Children look this robot in the face, so the front half of its head should show no fastenings. Taking the neck's axis at ear height as origin (x left, y back, z up), a 4 mm mast stands on the plane y = 0 with 3.4 mm holes at (0, z = 26) and (±14, z = −10), open to screws from behind; the neck is Ø53 and ends at z = −48, and a rear half meets this one at y = 0. On each side the two halves hold a Ø57 lamp disc between them by its flange, Ø60 and 2 mm thick, from x = 61 to 63. The head may rise to z = 87 at most, and takes knocks when the robot falls indoors; 100 a year are needed.

A smooth, closed front rules out screws from outside. Three Ø9 posts therefore run back from the inside of the face to the mast, each with a Ø4 hole, 8 mm deep, for a melted-in M3 insert. Screws from behind clamp mast and face together.

The shell is printed in ABS and painted, as a mould isn't worthwhile for 100 heads a year. Its wall is 2.4 mm. The skull is a half-sphere of 69 mm radius above, drawn out to an egg of 92.5 mm below for the chin, and tilted by 12°. Its top is at z = 82.

At the ears the skull swells outward to reach the lamp discs. A groove 2.4 mm wide and Ø60.4 takes half of each disc's flange, and the rear half closes over the rest, so the discs need neither glue nor screws. The opening below clears the neck by 0.3 mm all round.

The part in build123d (millimetres):

```python
"""Face shell. x and y are the brief's, but z counts from 346 below its origin: ear height is z = 346.

way = -1 makes this front half; what stands under way > 0 belongs to the rear half only.
"""

from build123d import *

CLEAR = {2: 2.2, 2.5: 2.9, 3: 3.4, 4: 4.5, 5: 5.5}
LEAD_IN = 0.4
WALL = 2.4  # of all shells
NECK_D = 53
NECK_TOP = 298
MAST_T = 4
MAST_SCREWS = [(0, 372), (-14, 336), (14, 336)]
SKULL_R, CHIN, SKULL_Y, SKULL_Z, SKULL_TILT = 69, 92.5, -4, 359, 12
EAR_D = 57
EAR_Z = 346
EAR_FLANGE = 61
EAR_RIM = 66.5
EAR_TOP = 74.5
LAMP_LEAD = (29, 3)
X, Y, Z = Vector(1, 0, 0), Vector(0, 1, 0), Vector(0, 0, 1)
CUT = Mode.SUBTRACT


def frame(origin, z, y):
    return Plane(origin, x_dir=Vector(y).cross(Vector(z)), z_dir=z).location


def front(y):
    """The plane at y, seen from the front: x right, z up; it extrudes toward -y."""
    return Plane.XZ.offset(-y)


def outline(*points, mode=Mode.ADD):
    turn = sum(a[0] * b[1] - a[1] * b[0] for a, b in zip(points, points[1:] + points[:1]))
    Polygon(*(points if turn > 0 else points[::-1]), align=None, mode=mode)


def both_sides(*half):
    return [*half, *((-u, v) for u, v in half[::-1] if u)]


def slab(x0, x1, y0, y1, z0, z1, mode=Mode.ADD):
    with Locations(((x0 + x1) / 2, (y0 + y1) / 2, (z0 + z1) / 2)):
        Box(abs(x1 - x0), abs(y1 - y0), abs(z1 - z0), mode=mode)


def rod(d, z0, z1, mode=Mode.ADD):
    with Locations((0, 0, (z0 + z1) / 2)):
        Cylinder(d / 2, abs(z1 - z0), mode=mode)


def turned(*corners, edge=LEAD_IN, mode=Mode.ADD):
    """Revolves (diameter, z) corners about z; outside corners get a lead-in where there is room."""
    points, cut = [Vector(d / 2, z) for d, z in dict.fromkeys(corners)], []
    if sum(a.cross(b).Z for a, b in zip(points, points[1:] + points[:1])) < 0:
        points.reverse()
    for a, p, b in zip(points[-1:] + points, points, points[1:] + points[:1]):
        u, v = (a - p).normalized(), (b - p).normalized()
        sharp = edge and p.X > 0 and v.cross(u).Z > 0.99 and min((a - p).length, (b - p).length) >= 2.5 * edge
        cut += [p + u * edge, p + v * edge] if sharp else [p]
    with BuildPart() as solid:
        with BuildSketch(Plane.XZ):
            Polygon(*((p.X, p.Y) for p in cut), align=None)
        revolve(axis=Axis.Z)
    add(solid.part, mode=mode)


def hollow(*steps):
    """Cuts a round hole of (diameter, z) steps."""
    turned((0, steps[0][1]), *steps, (0, steps[-1][1]), edge=0, mode=CUT)


def egg(wall):
    with BuildPart() as part:
        with BuildSketch(Plane.XZ):
            with BuildLine():
                CenterArc((0, 0), SKULL_R - wall, 0, 90)
                EllipticalCenterArc((0, 0), SKULL_R - wall, CHIN - wall, start_angle=270, arc_size=90)
                Line((0, wall - CHIN), (0, SKULL_R - wall))
            make_face()
        revolve(axis=Axis.Z)
    return Pos(0, SKULL_Y, SKULL_Z) * Rot(-SKULL_TILT, 0, 0) * Rot(0, 0, 90) * part.part


way = -1

bosses = [frame((x, way * MAST_T / 2, z), Y * way, Z) for x, z in MAST_SCREWS]
ears = [frame((0, 0, EAR_Z), X * x, Z) for x in (-1, 1)]
with BuildPart() as room:
    add(egg(WALL))
    with Locations(*bosses):
        rod(9 if way < 0 else 12, 0, 100, CUT)
    with Locations(*ears):
        rod(120, EAR_FLANGE - 8, EAR_TOP, CUT)
with BuildPart() as part:
    add(egg(0))
    with Locations(*ears):  # the skull swells to each ear
        turned((0, EAR_RIM - 0.5), (EAR_D + 6, EAR_RIM - 0.5), (EAR_D + 24, EAR_FLANGE - 4), (EAR_D + 36, EAR_FLANGE - 20), (0, EAR_FLANGE - 20), edge=0)
    add(room.part, mode=CUT)
    with Locations(*ears):
        hollow((EAR_D + 0.4, 40), (EAR_D + 0.4, EAR_FLANGE - 0.2), (EAR_D + 3.4, EAR_FLANGE - 0.2), (EAR_D + 3.4, EAR_FLANGE + 2.2), (EAR_D + 0.4, EAR_FLANGE + 2.2), (EAR_D + 0.4, EAR_TOP))
    rod(NECK_D + 0.6, 250, NECK_TOP + 1, CUT)
    with Locations(*bosses):
        rod(4, 0, 8, CUT) if way < 0 else hollow((CLEAR[3], 0), (CLEAR[3], 4), (6.5, 4), (6.5, 100))
    slab(-100, 100, 0, -way * 100, 240, 440, CUT)
    if way > 0:
        with Locations(Pos(0, 0, 277.3) * Rot(12.7, 0, 0)):  # blunts the neck hole's rim
            rod(80, -20, 0, CUT)
        with BuildSketch(front(2 * LAMP_LEAD[1])):  # notches for the ear lamps' wires
            outline(*both_sides((40, 273.5), (LAMP_LEAD[0], 285.5)))
        extrude(amount=2 * LAMP_LEAD[1], mode=CUT)

result = part.part
```
